- Carries the last motor of a robot's wrist, centres it on its reducer, and closes the reducer's grease room.
- Datum: common axis of motor and reducer, at the motor's flange face; forward is toward the reducer.
- Motor, behind: 100 mm square flange, pilot 80 mm × 4 mm, four 6.6 mm holes on a 115 mm circle, and an 86 × 3 mm O-ring in the flange's face, round the pilot. Its shaft and gear pass forward.
- Wrist body: bore 154 H7, 11 mm deep, on a shoulder around a 108 mm square motor tunnel.
- Reducer, in front: its back lies 20 mm forward of the datum.
- Motor and this part go in together from the front.
- Grease in front, none allowed behind.
- Motor torque 18 N m peak; motor mass 6 kg.
- It hangs at the end of a 2.7 m arm.
- 200 a year.

The gear rides on the motor's shaft, so this plate decides how true it runs. Its 80 mm bore and its rim, 0.04 mm under the 154 mm seat, are turned on one axis. Aluminium is ample for 18 N m and light at the arm's end; starting from tube saves boring out the middle.

It is 11 mm thick, filling the seat. That leaves 3 mm of land and a 0.5 mm chamfer on each side of a 4 mm O-ring groove in the rim.

Four M6 threads take the motor from behind. Eight more M6 screws go forward to back into the wrist body, on a 67 mm radius, in pairs 30° apart that keep clear of the motor's screws. There they meet solid metal outside the square tunnel, and 4 mm remains to the groove. Their heads, on 1 mm seals, take 7 of the 9 mm in front of the plate.

Both sets of holes run through into the grease, so the motor's screws get sealant and the plate's get bonded seals. Round the pilot, the motor's own O-ring seals on the plate's rear face.

The model, in CadQuery:

```python
"""Motor plate. Centres the motor in the wrist body, behind its reducer, and closes the grease room"""

import cadquery as cq

FIT = 0.04  # off the diameter of pilots and pins
CLEAR = 6.6
MOTOR_PILOT = 80
MOTOR_CIRCLE = 115
MOTOR_SCREW = 6
GROOVE_W = 4
GROOVE_DEPTH = 2.4
MOTOR_PLATE_T = 11
MOTOR_PLATE_D = 154
MOTOR_PLATE_SCREWS_R = 67
EDGE = 0.5

# A plain ring with its four edges chamfered
plate = (
    cq.Workplane("XY")
    .circle((MOTOR_PLATE_D - FIT) / 2)
    .circle(MOTOR_PILOT / 2)
    .extrude(MOTOR_PLATE_T)
    .faces("<Z or >Z")
    .edges()
    .chamfer(EDGE)
)

# The groove for an O-ring that seals in a bore of diameter MOTOR_PLATE_D
groove = (
    cq.Workplane("XY", origin=(0, 0, (MOTOR_PLATE_T - GROOVE_W) / 2))
    .circle(MOTOR_PLATE_D / 2)
    .circle(MOTOR_PLATE_D / 2 - GROOVE_DEPTH)
    .extrude(GROOVE_W)
)
plate = plate.cut(groove)

# Tapped holes for the motor
plate = (
    plate.faces(">Z")
    .workplane(origin=(0, 0, MOTOR_PLATE_T))
    .polarArray(MOTOR_CIRCLE / 2, 45, 360, 4)
    .hole(MOTOR_SCREW)
)

# Passing holes for the plate's own screws, in four pairs 30 degrees apart
for first in (-15, 15):
    plate = (
        plate.faces(">Z")
        .workplane(origin=(0, 0, MOTOR_PLATE_T))
        .polarArray(MOTOR_PLATE_SCREWS_R, first, 360, 4)
        .hole(CLEAR)
    )

result = plate
```
